A drive connector touches the upper face of the drive's tongue with a row of springs at 1.27 mm pitch. Design one spring. Measure z from the tongue's middle and y back from the mating face.
- The tongue's face lies at z = 0.615 and reaches y = 5.4.
- Pressing force: 0.7 to 0.9 N. Current: 1.5 A.
- The insulator offers a seat 0.85 mm wide and 0.3 high, centred at z = 1.025, entered from behind and ending at y = 9.2. The spring is free to move ahead of y = 7.6, up to z = 1.45.
- Its front passes an opening 0.61 mm wide, which runs on below the seat and is open to the rear; the seat begins at y = 5.8. A lip, 0.9 mm deep with its underside at z = 0.7, shelters the tip.
- A board with its face at z = 0.8 is then pushed in from behind and soldered to the spring.
- 0 to 55 °C, 2.2 million a year.

Millions a year at this size mean a progressive die, and a spring that carries current means phosphor bronze: 0.3 mm strip, with gold where it mates.

The crown's underside stands at z = 0.33 when free, so the tongue lifts it 0.28 mm. The beam is 0.55 mm wide at the crown, to pass the opening, and 0.75 at the root, where the bending is greatest. It presses about 0.8 N, and the root sees 0.8 × 5.45 / (0.75 × 0.3² / 6) = 390 MPa, within spring-temper strip.

Bends have an inside radius of 0.9 mm, three thicknesses. The tip turns up at 35 degrees and ends at y = 1.16, behind the lip. Two barbs a side, 0.05 mm proud, hold the shank. At y = 9.2 the width steps down, and that shoulder takes the insertion tool. The tail lies 0.075 mm above the board for solder, and its last half millimetre flares up by 0.25 to lead the board in.

The part in OpenSCAD (millimetres):

```openscad
// Wide contact.

$fn = 96;

FLANGE_END = 9.2;
STRIP_T = 0.3;
BEND_R = 0.9;
WIDE = [0.55, 0.75];
TIP_Y = 1.25;
TIP_ANGLE = 35;
CROWN_Y = 1.9;
CROWN_Z = 0.43;
KNEE_Y = 5.6;
ROOT_Y = 7.6;
NECK_Y = 5.8;
NECK_L = 0.4;
// the tails' flared ends lead the board in
FLARE_Y = 12.1;
FLARE_H = 0.25;
TAIL_END = 12.65;
SHANK = 0.04;
BARB = 0.05;
BARB_YS = [8.25, 8.9];
BOARD_T = 1.6;
SOLDER_T = 0.075;  // under each tail
TAIL_Z = BOARD_T / 2 + SOLDER_T + STRIP_T / 2;

function reversed(points) = [for (i = [len(points) - 1 : -1 : 0]) points[i]];

function unit(angle) = [cos(angle), sin(angle)];

// The middle line of a contact as [y, z], from tail to tip.
function contact_line() =
    let (tip_z = CROWN_Z + (CROWN_Y - TIP_Y) * tan(TIP_ANGLE))
    [[TAIL_END, TAIL_Z + FLARE_H], [FLARE_Y, TAIL_Z], [KNEE_Y, TAIL_Z], [CROWN_Y, CROWN_Z], [TIP_Y, tip_z]];

// The line moved sideways, with round bends; a positive distance moves it up.
function strip_side(line, distance) =
    let (
        last = len(line) - 1,
        radius = BEND_R + STRIP_T / 2,
        // direction of each segment's upward normal
        normals = [for (i = [0 : last - 1])
            let (d = line[i + 1] - line[i]) atan2(-d[0], d[1])]
    )
    [
        line[0] + distance * unit(normals[0]),
        // the flare and the crown bend upwards, the knee downwards
        for (i = [1 : last - 1])
            let (
                a = normals[i - 1],
                b = normals[i],
                side = sign(a - b),
                centre = line[i] + side * radius / cos((a - b) / 2) * unit((a + b) / 2),
                steps = ceil(abs(b - a) * $fn / 360)
            )
            for (k = [0 : steps])
                centre + (distance - side * radius) * unit(a + (b - a) * k / steps),
        line[last] + distance * unit(normals[last - 1])
    ];

// One edge of a contact's flat middle as [x, y]: the beam widens to its root,
// two barbs point back, and a shoulder takes the push.
function contact_edge(beam) =
    let (crown = beam[0], root = beam[1], shank = root / 2 + SHANK)
    [
        [crown / 2, NECK_Y],
        [root / 2, NECK_Y + NECK_L],
        [root / 2, ROOT_Y],
        [shank, ROOT_Y + 0.1],
        for (y = BARB_YS)
            for (p = [[shank, y - 0.5], [shank + BARB, y], [shank, y + 0.1]]) p,
        [shank, FLANGE_END],
        [crown / 2, FLANGE_END]
    ];

// The contact seen from above.
module outline(beam) {
    edge = contact_edge(beam);
    translate([-beam[0] / 2, TIP_Y - STRIP_T])
        square([beam[0], TAIL_END - TIP_Y + 2 * STRIP_T]);
    polygon(concat(edge, [for (p = reversed(edge)) [-p[0], p[1]]]));
}

// The bent strip, wider than the contact.
module strip(width) {
    line = contact_line();
    upper = strip_side(line, STRIP_T / 2);
    lower = strip_side(line, -STRIP_T / 2);
    rotate([90, 0, 90])
        linear_extrude(height = width, center = true)
            polygon(concat(upper, reversed(lower)));
}

module contact(beam) {
    intersection() {
        strip(2 * beam[1]);
        linear_extrude(height = 2 * TAIL_Z)
            outline(beam);
    }
}

contact(WIDE);
```
